- Holds the fixed end of an upright energy chain on a moving carriage.
- Datum: midway between the two lower fixing screws, on the front face of the carriage's sheet-metal post; x across, y forward, z up.
- The post takes four M6 screws at x = ±18, z = 0 and 36 mm. Its top edge is at z = 77 mm.
- The chain is 70 mm wide and 32 mm deep and stands in front. Its end lies at z = 288 mm and takes two M6 screws at x = ±18, z = 310 mm.
- Cables and an air hose come from behind, over the post's top edge, and turn up into the chain.
- Load: up to 150 N in any direction at the chain's end, in a hard stop.
- 12 a year, in an oily hall.

A flat strip would be the simplest mast, but 150 N at 274 mm above the upper screws is 41 N·m. In a strip 86 mm wide and 3.42 mm thick that gives 245 MPa, beyond the yield of S235. With both edges folded forward into a channel 32 mm deep, the same moment gives about 23 MPa.

The channel is 79 mm wide inside, so the 70 mm chain stands between the flanges.

A window 50 × 60 mm lets the lines through from behind. It lies between the post's top edge and the chain's end, and its corners have a 20 mm radius. That does not blunt its edges: left square, as the laser cuts them, they would chafe the cables and the hose. So the window's edges are rounded to a 1 mm radius on both faces of the sheet, before coating.

The blank is laser-cut with all its holes, rounded along the window's edges, folded twice and powder coated. Screws pass through plain 6.6 mm holes.

CAD program (CadQuery, mm):

```python
"""Chain mast. Its lower edge lies on z = 0, so the brief's datum is at z = 17 here."""

import cadquery as cq

STOUT = 3.42  # sheet gauge
BEND_R = {STOUT: 4}
LIFT_FIXED_Z = 2590
MAST_Z, MAST_TOP, MAST_W, MAST_FLANGE, MAST_WINDOW, MAST_WINDOW_Z = 2285, 2650, 86, 32, (50, 60), 2460
CLEARANCE = {6: 6.6}


def grid(a, b, centre=(0, 0)):
    """The corners of a rectangle a by b; two points if one side is 0."""
    return sorted({(centre[0] + i * a / 2, centre[1] + j * b / 2) for i in (-1, 1) for j in (-1, 1)})


CHAIN_SCREW_X, CHAIN_SCREW_PITCH = 22, 36  # from the chain's end, and across it

MAST_SCREWS = grid(CHAIN_SCREW_PITCH, 36, (0, 35))
MAST_HOLES = MAST_SCREWS + grid(CHAIN_SCREW_PITCH, 0, (0, LIFT_FIXED_Z + CHAIN_SCREW_X - MAST_Z))

t = STOUT
height = MAST_TOP - MAST_Z
window_z = MAST_WINDOW_Z - MAST_Z

inside = (
    cq.Workplane("XY", origin=(0, t, 0))
    .box(MAST_W - 2 * t, MAST_FLANGE, height, centered=(True, False, False))
    .edges("|Z and <Y")
    .fillet(BEND_R[t])
)
# the lift chain's cables come through here
window = (
    cq.Workplane("XZ", origin=(0, 0, window_z))
    .rect(*MAST_WINDOW)
    .extrude(-t)
    .edges("|Y")
    .fillet(20)
)
window_room = cq.selectors.BoxSelector(
    (-MAST_WINDOW[0] / 2 - 1, -1, window_z - MAST_WINDOW[1] / 2 - 1),
    (MAST_WINDOW[0] / 2 + 1, t + 1, window_z + MAST_WINDOW[1] / 2 + 1),
    boundingbox=True,
)

mast = (
    cq.Workplane("XY")
    .box(MAST_W, MAST_FLANGE, height, centered=(True, False, False))
    .edges("|Z and <Y")
    .fillet(BEND_R[t] + t)
    .cut(inside)
    .cut(window)
    .edges(window_room)
    .edges("not |Y")
    .fillet(1)  # square edges would chafe them
)

screws = cq.Workplane("XZ").pushPoints(MAST_HOLES).circle(CLEARANCE[6] / 2).extrude(-t)

result = mast.cut(screws)
```
